Please design the shaft that joins a test socket's lid to its base. Measured from the middle of the shaft, the base's two lugs run from 15.4 to 20.8 mm on each side, bored 2.05 mm. The lid's two knuckles run from 9.3 to 15.2 mm, bored 2.1 mm, and turn 100° at each opening. Between them a coil spring with a bore of 2.2 mm sits round the shaft.

The lid pulls up with 22 N at worst, shared by both knuckles, and the hinge must last 20,000 openings. The shaft is pushed in from one side after the lid is in place. It must not creep out, yet a repairer has to be able to remove it with hand tools. The nest is cleaned with alcohol. Quantity: 3,000 a year.

The bores fix the diameter at 2 mm, and that is ample. Each knuckle puts 11 N about 3.2 mm inside its lug, so bending is 11 x 3.2 / 0.785 = 45 MPa.

The shaft must go in from one side and come out again, which rules out riveted or pressed ends. It is turned from stainless steel 420 with a groove near each end for a bought E-ring, DIN 6799 size 1.5. The grooves are 1.5 mm in diameter and 0.5 mm wide. They begin 20.9 mm from the middle, 0.1 mm beyond the lugs, so the rings do not clamp the base and the shaft can turn.

Beyond each groove 1 mm of full diameter backs the ring, which makes the shaft 44.8 mm long. Chamfers of 0.2 mm lead it through lugs, knuckles and spring. Both ends are the same, so it cannot be fitted the wrong way round.

The part in OpenSCAD (millimetres):

```openscad
// Hinge shaft.

$fn = 96;

SHAFT_D = 2;
PLAY = 0.2;
GROOVE_D = 1.5;
GROOVE_W = 0.5;
SHAFT_END = 1;
SHAFT_CHAMFER = 0.2;
LUG_OUT = 20.8;

between = LUG_OUT + PLAY / 2;
end = between + GROOVE_W + SHAFT_END;

// Half profile: radius along x, shaft axis along y
rotate_extrude()
    polygon([
        [0, -end],
        [SHAFT_D / 2 - SHAFT_CHAMFER, -end],
        [SHAFT_D / 2, -end + SHAFT_CHAMFER],
        [SHAFT_D / 2, -between - GROOVE_W],
        [GROOVE_D / 2, -between - GROOVE_W],
        [GROOVE_D / 2, -between],
        [SHAFT_D / 2, -between],
        [SHAFT_D / 2, between],
        [GROOVE_D / 2, between],
        [GROOVE_D / 2, between + GROOVE_W],
        [SHAFT_D / 2, between + GROOVE_W],
        [SHAFT_D / 2, end - SHAFT_CHAMFER],
        [SHAFT_D / 2 - SHAFT_CHAMFER, end],
        [0, end]
    ]);
```
